A catch basin needs a threaded outlet for its drain elbow, 150 a year. Distances run outwards along the drain's axis from the basin's outer face.

- The basin is formed HDPE, 3 mm thick, with a 25.1 mm hole. Its wall is curved and leans 3°.
- The basin's floor falls towards the drain and ends 9 mm below the drain's axis, 11.4 mm inside the outer face; from there outwards the hole cuts through the floor too. The basin must empty completely.
- The elbow has a male G3/4 thread 22 mm long; its shoulder stands at 41.6 mm.
- The outlet passes towards a 40 mm hole in the outer housing, whose inner face is at about 36.7 mm.
- About 2 l/min of water with traces of xylene, alcohol and dye runs out without pressure.
- The joint to the basin must stay tight for the machine's life, also when someone pulls at the hose.

A tight joint for life points to a weld, and HDPE welds reliably only to itself, so the socket is HDPE too. It is turned from bar, with the thread cut in the same chucking as the bore.

The bore is 19 mm. Its lowest point lies 9.5 mm under the axis, half a millimetre below the basin's floor, so no puddle stays in the basin. The spigot is 25 mm across, which leaves a 3 mm wall, the same as the basin's, so both sides of the weld heat alike. It is 13 mm long and reaches right through the curved wall to the end of the floor.

The body is 38 mm across, 1 mm clear of the housing's hole all round, and 35 mm long. It leaves 5.8 mm of wall around the G3/4 thread. The bore for the thread is 24 mm deep, the thread itself 20 mm, and the elbow engages for 17 mm without touching bottom.

The part in CadQuery (millimetres):

```python
"""Drain socket. z runs outwards along the drain's axis from the body's shoulder, 1.6 mm outside the basin's outer face."""

import cadquery as cq

DRAIN_L = 35
DRAIN_D = 38
DRAIN_SPIGOT = (25, 13)
DRAIN_BORE = 19
G34 = 26.44
G34_DEPTH = 24

spigot, length = DRAIN_SPIGOT

result = (
    cq.Workplane("XY")
    .circle(DRAIN_D / 2)
    .extrude(DRAIN_L)
    .union(cq.Workplane("XY").circle(spigot / 2).extrude(-length))
    .cut(cq.Workplane("XY", origin=(0, 0, -length)).circle(DRAIN_BORE / 2).extrude(length + DRAIN_L))
    .cut(cq.Workplane("XY", origin=(0, 0, DRAIN_L)).circle(G34 / 2).extrude(-G34_DEPTH))
)
```
